This shell encloses a toaster and stands on its 148 x 382 mm base at z 6, held from below by four 2.9 mm screws at x ±15, y ±181, z 56 (from the toaster's centre at worktop level). It surrounds a hot 96 x 284 mm top plate, stops two 2.2 mm wire hoops lying at z 177 from lifting out of their bearings at the ends of the hot chassis, and lets 4.2 mm wide lever stems through both ends on the centreline: one travels 70 mm down from z 160 and springs back until the shell stops its top at z 168, the other, a bun warmer's and 14 mm high, must be stopped after 34 mm between z 138 and 90. The -x side takes three 15 x 9.5 mm buttons at y -115.5, z 81, 100.5 and 120, and a 23 mm dial at z 47.5; 0.4 mm metal skins must lie flush, the rim may reach 130 °C locally, and 150,000 are needed yearly. Behind the buttons the shell holds the top edge, at z 136, of a 1.6 mm control board whose outer face is at x -64.5; the edge has notches 3 mm deep at y -129.5 and -101.5. At the foot of the +x side it leaves room for a 242 mm wide crumb tray, centred on y 0, whose handle reaches z 17.5, and for the base's cord panel, y -142.5 to -123.5 and up to z 23.5. The skins hold by 8 mm wide tabs folded behind the wall: at z 46, 96 and 146 on their side edges (y -90 and -144 at -x, y -133 and -144 at +x) and at z 7 and 67 on each end. Each skin also has an earthing tab at +x, the one at y -133 at z 58, the one at y -144 at z 74.

The shell combines curved walls, bosses and many openings, so I mould it in one piece from flame-retardant PP. The volume pays for a tool with four side slides.

The wall is 2 mm at the foot and thickens upward with 0.5° of draft. The top opening is 114 x 299 mm. Its lip comes down to z 178.4, 0.3 mm above the hoops' wire, which keeps them in their bearings. PP has little reserve at 130 °C, so the rim needs a heating test.

A round recess in each end gives the hand room at the lever. The slots are 5 mm wide for the 4.2 mm stems. The far slot is 48 mm long: 34 mm of travel plus the 14 mm stem, so its ends are the stops.

The skins lie in 0.45 mm deep fields, and windows behind them along the sides save plastic. Button openings have 0.3 mm of play all round. Four bosses hang from the recess floors to meet the screws at z 56.

The part in CadQuery (millimetres):

```python
"""Housing."""

from math import radians, sin, tan
import cadquery as cq

SIDES = (-1, 1)
HALF_W, HALF_L, TOP = 74, 191, 183
END_FLAT, END_R, END_TURN, CORNER_R = 7, 85, 26, 51  # the plan of each end: flat, wide arc, corner
BASE_TOP = 6
WALL = 2
DRAFT = 0.5
RIM_R, OPENING_X, OPENING_Y = 1.5, 57, 149.5
RECESS_Y, RECESS_R, RECESS_Z = 201, 27, 71
LEVER_SLOT_W, LEVER_SLOT_Z = 5, (77, 168)
STRIP_Y, STRIP_DEEP, STRIP_R = (-144, -90), 0.6, 6
CONTROL_Y, BUTTON_Z, DIAL_Z = -115.5, (81, 100.5, 120), 47.5
BUTTON = (15, 9.5)
DIAL_D = 23
SKIN_T, SKIN_Z, SKIN_R, WINDOW_X, WINDOW_Z = 0.4, (7, 178), 7, 27.5, 67
REAR_SEAM = -133
CORD_Z = 15
CORD_PANEL_Y = (-142.5, -123.5)
CORD_PANEL_TOP = 23.5
SKIN_TAB_Z = (46, 96, 146)
TAB_W = 8
BOND_Z = {"body": 58, "end": 74}
TOWERS, TOWER_Z = [(a * 15, b * 181) for a in SIDES for b in SIDES], 56
PILOT = 2.3
BOSS_D = 6.4
HOOP_D = 2.2
PIVOT_Z = 177
WARMER_STROKE = 34
WARMER_ARM_Z = 130
TRAY_Y = 121
TRAY_TOP = 17
ARM_Z = 160
HANDLE = (45, 12)
BOARD_T = 1.6
CONTROL_X = -64.5
CONTROL_Z = (27, 136)
FORK_Y = 14
FORK_LAP = 7
LIP_Z = PIVOT_Z + HOOP_D / 2 + 0.3
CREST = LEVER_SLOT_Z[1] - ARM_Z
END_KNEE = END_FLAT + END_R * tan(radians(END_TURN / 2))
CORNER_Y = HALF_L - (HALF_W - END_KNEE) * tan(radians(END_TURN))


def outline(work, corners):
    """Draws a closed wire through corners (u, v), or (u, v, radius) where they are round."""
    points = [cq.Vector(*c[:2]) for c in corners]
    for i, (point, corner) in enumerate(zip(points, corners)):
        r = corner[2] if len(corner) > 2 else 0
        back = (points[i - 1] - point).normalized()
        ahead = (points[(i + 1) % len(points)] - point).normalized()
        half = back.getAngle(ahead) / 2
        start = point + back * (r / tan(half))
        end = point + ahead * (r / tan(half))
        work = work.lineTo(start.x, start.y) if i else work.moveTo(start.x, start.y)
        if r:
            middle = point + (back + ahead).normalized() * (r / sin(half) - r)
            work = work.threePointArc((middle.x, middle.y), (end.x, end.y))
    return work.close()


def rect(u, v, r=0):
    return [(u[0], v[0], r), (u[1], v[0], r), (u[1], v[1], r), (u[0], v[1], r)]


def span(middle, width):
    return middle - width / 2, middle + width / 2


def prism(corners, plane, ends):
    """Extrudes an outline on the XY, XZ or YZ plane over a span of the third axis."""
    way = -1 if plane == "XZ" else 1
    a, b = ends
    return outline(cq.Workplane(plane).workplane(offset=way * a), corners).extrude(way * (b - a))


def posts(plane, points, d, high, draft=0.6):
    """Cones that stand on the plane and are d across at their tips."""
    cone = cq.Solid.makeCone(d / 2 + high * tan(radians(draft)), d / 2, high)
    return cq.Workplane(plane).pushPoints(points).eachpoint(lambda loc: cone.moved(loc), True)


def forks(x, root, tip):
    """Two ribs that hang from root to tip and are slotted for the control board's edge."""
    way = 1 if tip > root else -1
    jaw = [(BOARD_T / 2 + 0.1 + lead_in, tip - way * deep) for lead_in, deep in ((1, 0), (0, 1.5), (0, FORK_LAP - 3 + 0.2 * (way < 0)))]
    middle = CONTROL_X + BOARD_T / 2
    slot = [(middle + u, v) for u, v in jaw] + [(middle - u, v) for u, v in jaw[::-1]]
    ribs = []
    for k in SIDES:
        y = CONTROL_Y + k * FORK_Y
        sections = [
            outline(
                cq.Workplane("XY").workplane(offset=z),
                rect((x - more, CONTROL_X + 4.4 + more), span(y, 1.2 + 2 * more)),
            ).val()
            for z, more in ((root, abs(tip - root) / 100), (tip, 0))
        ]
        rib = cq.Workplane(obj=cq.Solid.makeLoft(sections))
        ribs.append(rib.cut(prism(slot, "XZ", span(y, 2))))
    return ribs[0].union(ribs[1])


def plan(inset=0):
    """The body's outline from above."""
    knee = (END_KNEE - inset * tan(radians(END_TURN / 2)), HALF_L - inset, END_R - inset)
    corner = (HALF_W - inset, CORNER_Y - inset * tan(radians(45 - END_TURN / 2)), CORNER_R - inset)
    half = [corner, knee, (-knee[0], *knee[1:]), (-corner[0], *corner[1:])]
    return half + [(-x, -y, r) for x, y, r in half]


SKINS = {"end": (-STRIP_Y[0], -STRIP_Y[0]), "body": (STRIP_Y[1], REAR_SEAM)}  # each skin's edges at -x and +x, its round end toward +y


def skin_field(kind, play=0):
    """What a skin covers."""
    low, high = SKIN_Z[0] - play, SKIN_Z[1] + play
    left, right = [
        prism([(edge - play, low, SKIN_R if kind == "end" else 3), (200, low), (200, high), (edge - play, high, SKIN_R)], "YZ", side)
        for edge, side in zip(SKINS[kind], ((-90, 0), (0, 90)))
    ]
    field = left.union(right).cut(prism(rect(span(0, 2 * (WINDOW_X - play)), (WINDOW_Z + play, 200), 4), "XZ", (150, 210)))
    if kind == "body":
        field = field.cut(prism(rect((-200, TRAY_Y + 6 - play), (0, CORD_Z + 9 - play), 2), "YZ", (0, 90)))  # for tray and cord
    return field


STRIP = cq.Plane((STRIP_DEEP - HALF_W, CONTROL_Y, 0), (0, -1, 0), (-1, 0, 0))  # the control strip's face


def housing_room():
    room = outline(cq.Workplane("XY").workplane(offset=BASE_TOP), plan(WALL)).extrude(TOP - WALL - BASE_TOP, taper=DRAFT)
    room = room.faces(">Z").edges().fillet(2.5)
    for k in SIDES:
        room = room.cut(
            cq.Workplane(obj=cq.Solid.makeCone(RECESS_R + WALL, RECESS_R + WALL + 1.1, TOP - RECESS_Z + WALL, cq.Vector(0, k * RECESS_Y, RECESS_Z - WALL)))
        )
    return room


def strip_section(y, deep, r):
    corners = [(-80, 0), (deep - HALF_W, 0), (deep - HALF_W, TOP + 0.1, r), (10 - HALF_W, TOP + 0.1), (10 - HALF_W, 190), (-80, 190)]
    return outline(cq.Workplane("XZ").workplane(offset=-y), corners).val()


housing = prism(plan(), "XY", (BASE_TOP, TOP)).faces(">Z").edges().fillet(RIM_R)
for k in SIDES:
    housing = housing.cut(
        cq.Workplane(obj=cq.Solid.makeCone(RECESS_R, RECESS_R + 1.1, TOP - RECESS_Z + 1, cq.Vector(0, k * RECESS_Y, RECESS_Z)))
    )
a, b = STRIP_Y  # the control strip sinks a little and rolls over into the rim
strip = cq.Solid.makeLoft(
    [strip_section(a + 1, -0.2, RIM_R), strip_section(a + 5, STRIP_DEEP, STRIP_R), strip_section(b - 3, STRIP_DEEP, STRIP_R), strip_section(b - 1, -0.2, RIM_R)],
    True,
)
housing = housing.cut(cq.Workplane(obj=strip))

# collars
buttons = [(0, z) for z in BUTTON_Z]
housing = housing.union(cq.Workplane(STRIP).pushPoints(buttons).slot2D(BUTTON[0] + 5, BUTTON[1] + 4).extrude(STRIP_DEEP, taper=30))
housing = housing.union(cq.Workplane(STRIP).center(0, DIAL_Z).circle(DIAL_D / 2 + 2).extrude(STRIP_DEEP, taper=30))
housing = housing.cut(
    cq.Workplane(STRIP).center(0, DIAL_Z).polarArray(DIAL_D / 2 + 5, 0, 360, 6).rect(2.5, 0.8).extrude(0.3, both=True)
)  # browning levels
housing = housing.cut(housing_room())
layer = prism(plan(-1), "XY", (0, TOP)).cut(prism(plan(SKIN_T + 0.05), "XY", (0, TOP)))
for kind, turn in (("body", 0), ("end", 180)):
    housing = housing.cut(skin_field(kind, 0.2).intersect(layer).rotate((0, 0, 0), (0, 0, 1), turn))  # the skins lie flush


# The opening for the top plate has a lip that keeps the hoops in their bearings and ends well above the hot chassis
def opening(more):
    corners = rect(span(0, 2 * (OPENING_X + more)), span(0, 2 * (OPENING_Y + more)), 9 + more)
    return outline(cq.Workplane("XY").workplane(offset=LIP_Z), corners)


housing = housing.union(opening(1.5).extrude(TOP - 1 - LIP_Z, taper=-1))
housing = housing.cut(opening(0).extrude(10, taper=-1))
housing = housing.cut(prism(rect(span(0, LEVER_SLOT_W), LEVER_SLOT_Z, 2.4), "XZ", (-180, -165)))
x, low, high = LEVER_SLOT_W / 2, WARMER_ARM_Z - HANDLE[1] / 2 - WARMER_STROKE, WARMER_ARM_Z + CREST
housing = housing.cut(prism([(-x, low, 0.3), (x, low, 0.3), (x, high, 2.4), (-x, high, 2.4)], "XZ", (165, 180)))  # its ends stop the warmer's handle

# Behind the skins: windows, and slots for their tabs
for k, edge in zip(SIDES, SKINS["body"]):
    for z in SKIN_TAB_Z:
        side = cq.Workplane(cq.Plane((k * 80, 0, z), (0, 1, 0), (-k, 0, 0)))
        housing = housing.cut(outline(side, rect((edge + 2, 168), span(0, 38), 4)).extrude(28, taper=1))
        for slot in ((edge - 1.1, edge + 8), (-168, STRIP_Y[0] + 1.1)):
            housing = housing.cut(prism(rect(slot, span(z, TAB_W + 0.6)), "YZ", (k * 50, k * 80)))
for kind, slot in (("body", (REAR_SEAM - 1.1, REAR_SEAM + 8)), ("end", (-168, STRIP_Y[0] + 1.1))):
    housing = housing.cut(prism(rect(slot, span(BOND_Z[kind], TAB_W + 0.6)), "YZ", (50, 80)))
for z in ((0, SKIN_Z[0]), (WINDOW_Z, WINDOW_Z + 1.2)):
    for ends in ((-195, -185), (185, 195)):
        housing = housing.cut(prism(rect(span(0, TAB_W + 0.6), z), "XZ", ends))
housing = housing.cut(prism(rect(span(0, 2 * TRAY_Y + 5), (0, TRAY_TOP + 1), 1), "YZ", (HALF_W - 5, HALF_W)))
housing = housing.cut(
    prism(rect((CORD_PANEL_Y[0] - 0.5, CORD_PANEL_Y[1] + 0.5), (0, CORD_PANEL_TOP + 0.5), 1), "YZ", (HALF_W - 5, HALF_W))
)  # comes down over the base's cord panel

housing = housing.cut(cq.Workplane(STRIP).pushPoints(buttons).slot2D(BUTTON[0] + 0.6, BUTTON[1] + 0.6).extrude(5, both=True))
housing = housing.cut(
    cq.Workplane(STRIP).center(0, DIAL_Z - FORK_LAP / 2).slot2D(FORK_LAP + 6.8, 6.8, 90).extrude(5, both=True)
)  # behind the dial only its shaft passes
housing = housing.cut(posts(STRIP, [(0, DIAL_Z)], DIAL_D + 0.8, 2, -1))
housing = housing.union(forks(3 - HALF_W, TOP - 1.8, CONTROL_Z[1] - FORK_LAP))
under = cq.Plane((0, 0, RECESS_Z - 1), (1, 0, 0), (0, 0, -1))
housing = housing.union(posts(under, TOWERS, BOSS_D, RECESS_Z - 1 - TOWER_Z))
# Cored holes for tapping screws
housing = housing.cut(posts(cq.Plane((0, 0, TOWER_Z), (1, 0, 0), (0, 0, 1)), TOWERS, PILOT - 0.1, 12))

result = housing
```
